This board is the foot of a prototype gripper, 2 a year, used in a dry cell and re-drilled during trials. Datum: middle of its rear edge, x forward.

- **Below:** a metal wrist plate with 6 mm dowels at (92.5, 25) and (118, −38). Four screw heads, 10 mm wide and 6 high, stand on a 50 mm circle round (92.5, 0), at 45° to the axes.
- **Above, front:** two posts, 40 × 20 mm, centred at (118, ±56). M6 bolts reach them at x 108 and 128, y ±53, and a 4 mm countersunk screw at each centre.
- **Above, rear:** two lugs with tenons 34 × 12 × 11.5 mm, centred at (26, ±14). A cylinder pushes them back and down with 483 N at about 26°, at x 10 and 32 mm up.
- **Lines:** M14 fittings at x 39, 62 and 85, and a socket with 10 mm thread for a panel of 3 mm at x 15, all at y 50.

Stay within 150 × 150 mm.

A board that will be re-drilled and takes glued tenons points to MDF. At 12 mm it just covers the 11.5 mm tenons. It is routed to 138 × 132 mm, which brings its front corners flush with the posts.

All the pockets and countersinks open on the underside, so one set-up does everything. The screw heads get pockets 12 mm wide and 7 mm deep, which leave 5 mm of board. The socket gets a 20 mm well that leaves its 3 mm panel.

The mortises are 0.2 mm over the tenons for glue. Reliefs of 2.2 mm radius at their ends let square tenons seat, and the lugs' shoulders hide them.

The weakest section runs through both mortises and the rear line's 14.3 mm hole. It sees (210 × 29 + 435 × 38) / (93 × 12² / 6) = 10 MPa. The reliefs raise that locally, so the first board should be load-tested.

CAD program (build123d, mm):

```python
"""Base."""

import math
from build123d import *

BOARD = 12  # MDF
JOINT_PLAY = 0.2  # a mortise over its tenon, for glue
RELIEF_R = 2.2  # lets square corners seat in routed ones
WRIST_X = 92.5
WRIST_PCD = 50
M6_CLEAR = 6.6
NEAR_DOWEL_Y = -38
BASE_L = 138
WIDTH = 132
BASE_CORNER = 1
HEAD_ROOM = (12, 7)  # across and deep, over each wrist screw
DOWEL_HOLE = 6.05
POST_W = 40
POST_T = 20
POST_X = BASE_L - POST_W / 2
POST_Y = (WIDTH - POST_T) / 2
POST_BOLT_PITCH = 20
CROSS_DOWEL = (10, 14)  # glued in, flush with the post's inner face
POST_BOLT_IN = (POST_T - CROSS_DOWEL[1]) / 2  # from the post's middle
FOOT_CLEAR, FOOT_SINK = 4.5, 8.5
REAR_LUG_GAP = 16
REAR_LUG_Y = (REAR_LUG_GAP + BOARD) / 2
PIVOT_X = 10
REAR_TENON_X, REAR_TENON_L = 16, 34
LINES_Y = 50
SOCKET_X, REAR_LINE_X, EJECTOR_LINE_X, FRONT_LINE_X = 15, 39, 62, 85
BULKHEAD_HOLE = 14.3
SOCKET_HOLE, SOCKET_WELL, SOCKET_PANEL = 10.2, 20, 3
UP = (Align.CENTER, Align.CENTER, Align.MIN)


def grid(x, x_pitch, y_pitch, x_count=2, y_count=2):
    """Points of a pattern that is centred on x and on the gripper's middle plane."""
    return [(x + (i - (x_count - 1) / 2) * x_pitch, (j - (y_count - 1) / 2) * y_pitch) for i in range(x_count) for j in range(y_count)]


WRIST_HOLES = grid(WRIST_X, WRIST_PCD / math.sqrt(2), WRIST_PCD / math.sqrt(2))
DOWELS = [(WRIST_X, WRIST_PCD / 2), (POST_X, NEAR_DOWEL_Y)]
POST_FEET = grid(POST_X, 0, 2 * POST_Y, 1)
POST_BOLTS = grid(POST_X, POST_BOLT_PITCH, 2 * (POST_Y - POST_BOLT_IN))
BULKHEADS = [(x, LINES_Y) for x in (REAR_LINE_X, EJECTOR_LINE_X, FRONT_LINE_X)]


def mortise(length):
    """For a tenon as thick as the board; the reliefs lie under the lug's shoulders."""
    long, wide = length + JOINT_PLAY, BOARD + JOINT_PLAY
    with BuildSketch() as sketch:
        Rectangle(long, wide)
        with GridLocations(long, wide - 2 * RELIEF_R, 2, 2):
            Circle(RELIEF_R)
    return sketch.sketch


socket = mortise(REAR_TENON_L)
with BuildPart() as base:
    with BuildSketch():
        RectangleRounded(BASE_L, WIDTH, BASE_CORNER, align=(Align.MIN, Align.CENTER))
        with Locations(*grid(PIVOT_X + REAR_TENON_X, 0, 2 * REAR_LUG_Y, 1)):
            add(socket, mode=Mode.SUBTRACT)
    extrude(amount=BOARD)
    with Locations(Plane.XY.rotated((180, 0, 0))), Locations(*POST_FEET):
        CounterSinkHole(FOOT_CLEAR / 2, FOOT_SINK / 2, counter_sink_angle=90)
    for points, d in ((POST_BOLTS, M6_CLEAR), (DOWELS, DOWEL_HOLE), (BULKHEADS, BULKHEAD_HOLE), ([(SOCKET_X, LINES_Y)], SOCKET_HOLE)):
        with Locations(*points):
            Hole(d / 2)
    with Locations(*WRIST_HOLES):
        Cylinder(HEAD_ROOM[0] / 2, HEAD_ROOM[1], align=UP, mode=Mode.SUBTRACT)
    with Locations((SOCKET_X, LINES_Y)):
        Cylinder(SOCKET_WELL / 2, BOARD - SOCKET_PANEL, align=UP, mode=Mode.SUBTRACT)

result = base.part
```
